The gantry of our router is open at the back, and its upper cable chain has nothing to lie on. One part should close the upper rear and carry the chain.

Datum is the top rear edge of the two uprights, each 15 mm thick and 440 mm apart over their outer faces. This edge is chamfered 3 mm, which leaves room for the inside of a bend; measure from where the top and rear faces would meet. Their rear edges have M4 threads 25 and 125 mm below the top. The chain is 21 mm wide and runs along the top with its middle 20.5 mm forward of the rear edge. Its fixed end has two M3 screws, 8 mm apart across the chain, which go down into the left upright, 7.5 mm from its outer face.

A carriage runs between the uprights. Its top passes 3 mm below the uprights' top, its back 8 mm forward of the rear edge, and motor posts stand up 35.9 mm forward. Load: chain and cables, under 0.5 kg. Dusty air. Make 400 a year.

One folded sheet does both jobs. It is 304 stainless, 1.21 mm thick, laser-cut and bent once; it needs no paint where the chain rubs.

The top flange decides the shape. The chain's front edge is 20.5 + 10.5 = 31 mm forward of the rear edge, and the carriage's motor posts begin at 35.9 mm. A 32 mm flange supports the whole chain and still clears the posts by 3.9 mm. It lies on the uprights, so the carriage keeps its 3 mm below.

The back hangs down 145 mm, 20 mm past the lower screws. With the fold it makes an angle section that spans the 410 mm between uprights without sagging under the chain.

Four 4.5 mm holes take the M4 screws. Two 4 mm holes let the chain's M3 screws pass through into the upright, so the chain's pull goes into the thick plate and not the sheet.

The model, in CadQuery:

```python
"""Back plate. Its inner corner lies on the x axis; the folded top carries the X chain."""

import cadquery as cq

SIDES = (-1, 1)
PLATE = 15
CLEAR = {3: 3.4, 4: 4.5, 5: 5.5, 6: 6.6, 8: 9}
GANTRY_Y, GANTRY_W, GANTRY_D = 441, 440, 114
CROSS_Z = 56
UPRIGHT_Z, UPRIGHT_H, UPRIGHT_X = CROSS_Z + PLATE, 259, (GANTRY_W - PLATE) / 2
GANTRY_TOP = UPRIGHT_Z + UPRIGHT_H
BACK_T, BACK_R, BACK_H, BACK_FLANGE, BACK_CHAIN_D = 1.21, 1.5, 145, 32, 4
BACK_SCREWS = (GANTRY_TOP - 25, GANTRY_TOP - 125)
X_CHAIN_Y, X_CHAIN_START = 477.5, -220
CHAIN_SCREWS = [(7.5, -4), (7.5, 4)]  # along and across the fixed end link

BACK_HOLES = [(s * UPRIGHT_X, z - GANTRY_TOP) for s in SIDES for z in BACK_SCREWS]
BACK_CHAIN_HOLES = [(X_CHAIN_START + u, X_CHAIN_Y + v - GANTRY_Y - GANTRY_D / 2) for u, v in CHAIN_SCREWS]

sheet = (
    cq.Workplane("YZ")
    .moveTo(0, -BACK_H)
    .lineTo(BACK_T, -BACK_H)
    .lineTo(BACK_T, -BACK_R)
    .tangentArcPoint((-BACK_R, BACK_T), relative=False)
    .lineTo(-BACK_FLANGE, BACK_T)
    .lineTo(-BACK_FLANGE, 0)
    .lineTo(-BACK_R, 0)
    .tangentArcPoint((0, -BACK_R), relative=False)
    .close()
    .extrude(GANTRY_W / 2, both=True)
)
back_holes = cq.Workplane("XZ").pushPoints(BACK_HOLES).circle(CLEAR[4] / 2).extrude(-BACK_T)
chain_holes = cq.Workplane("XY").pushPoints(BACK_CHAIN_HOLES).circle(BACK_CHAIN_D / 2).extrude(BACK_T)

result = sheet.cut(back_holes).cut(chain_holes)
```
